- Hangs a lift motor and its speed controller under a tubular arm.
- Datum: rotor axis; u outward along the arm, v across, mm.
- Above: three flat clamp backs, 22 long in u, at u 110, −110 and −395, each with two M6 threads at v ±18.
- Below: motor flange Ø150, four M6 threads on a 76 circle at 45° to the arm. Eight 17 mm cooling ducts open on the same circle, 15° either side of u and v. Sixteen 16 mm vents open on a 126 circle, every 22.5°, the first 11.25° from u. A turning cap Ø34 and its screw rise 9.4 above the flange.
- Below, at u −262: controller 195 × 84, 0.74 kg, M4 threads at ±80, ±20; its back wants air.
- Loads: 900 N up at the rotor axis, 66 N m about it.
- The motor and propeller, about 6 kg, must rock faster than the blades pass: 100 Hz.
- Outdoors. 240 a year.

Strength is easy here; stiffness sets the thickness. In 10 mm 6061-T6 I estimate that the motor rocks at 106 Hz, just above blade passing, still to be tested. If all the give is in the plate, 8 mm would drop that to 106 × 0.8^1.5 = 76 Hz, inside the running range.

The plate is a 527 × 60 mm strip that ends flush with the outer clamps, widened to a 108 mm disc over the motor. The inside corners between strip and disc have 20 mm radii, which add stiffness where the disc bends.

The profile is laser-cut. The screw holes are then drilled in a jig, and the plate is black anodised. A 42 mm centre hole clears the turning cap by 4 mm all round, and the cap's screw stays below the top face. Eight 13 mm holes continue the motor's 17 mm ducts, but leave only 58% of their area open. The disc stops 1 mm short of the flange's vents, but the strip covers four of the sixteen and part of four more, so the motor's heat is to be tested with the plate on. A 140 × 38 mm slot over the controller saves weight and lets air reach its back.

The model, in build123d:

```python
"""Drive plate. Carries motor and speed controller under the three arm clamps."""

import math
from build123d import *

CLEAR = {3: 3.4, 4: 4.5, 5: 5.5, 6: 6.6, 8: 9.0}
CLAMP_U = (110, -110, -395)                     # along the arm, from the rotor's axis
CLAMP_T = 22
CLAMP_TAP_X = 18
DRIVE_T, DRIVE_W, DRIVE_D, DRIVE_DUCT_D, DRIVE_FILLET = 10, 60, 108, 13, 20  # stiff enough that the motor rocks faster than the blades pass
ESC_U = -262
ESC_SCREW = (80, 20)
BASE_PCD = 76
BASE_SCREW_ANGLES = [45 + 90 * k for k in range(4)]
BASE_DUCT_ANGLES = [90 * k + side for k in range(4) for side in (-15, 15)]
CAP_D = 34
QUADRANTS = [(1, 1), (-1, 1), (-1, -1), (1, -1)]


def polar(radius, angle):
    return radius * math.cos(math.radians(angle)), radius * math.sin(math.radians(angle))


def corners(x, y, about=(0, 0)):
    return [(about[0] + sx * x, about[1] + sy * y) for sx, sy in QUADRANTS]


CLAMP_TAPS = [(u, v) for u in CLAMP_U for v in (-CLAMP_TAP_X, CLAMP_TAP_X)]
BASE_SCREWS = [polar(BASE_PCD / 2, a) for a in BASE_SCREW_ANGLES]
BASE_DUCTS = [polar(BASE_PCD / 2, a) for a in BASE_DUCT_ANGLES]


def holes(points, d):
    """Round holes in the sketch that is being drawn."""
    with Locations(*points):
        Circle(d / 2, mode=Mode.SUBTRACT)


def flat(sketch, t):
    with BuildPart() as part:
        extrude(sketch, t)
    return part.part


def inside_corners(sketch, test):
    return [v for v in sketch.vertices() if test(abs(v.X), v.Y)]


def drive_plate_outline():
    first, last = CLAMP_U[0] + CLAMP_T / 2, CLAMP_U[2] - CLAMP_T / 2
    with BuildSketch() as plan:
        with Locations(((first + last) / 2, 0)):
            RectangleRounded(first - last, DRIVE_W, 6)
        Circle(DRIVE_D / 2)
        fillet(inside_corners(plan, lambda x, y: x < DRIVE_D / 2 and abs(abs(y) - DRIVE_W / 2) < 0.01), DRIVE_FILLET)
        holes([(0, 0)], CAP_D + 8)
        holes(BASE_DUCTS, DRIVE_DUCT_D)
        with Locations((ESC_U, 0)):
            SlotOverall(2 * ESC_SCREW[0] - 20, DRIVE_W - 22, mode=Mode.SUBTRACT)
    return plan.sketch


with BuildSketch() as plan:
    add(drive_plate_outline())
    holes([*CLAMP_TAPS, *BASE_SCREWS], CLEAR[6])
    holes(corners(*ESC_SCREW, (ESC_U, 0)), CLEAR[4])

result = flat(plan.sketch, DRIVE_T)
```
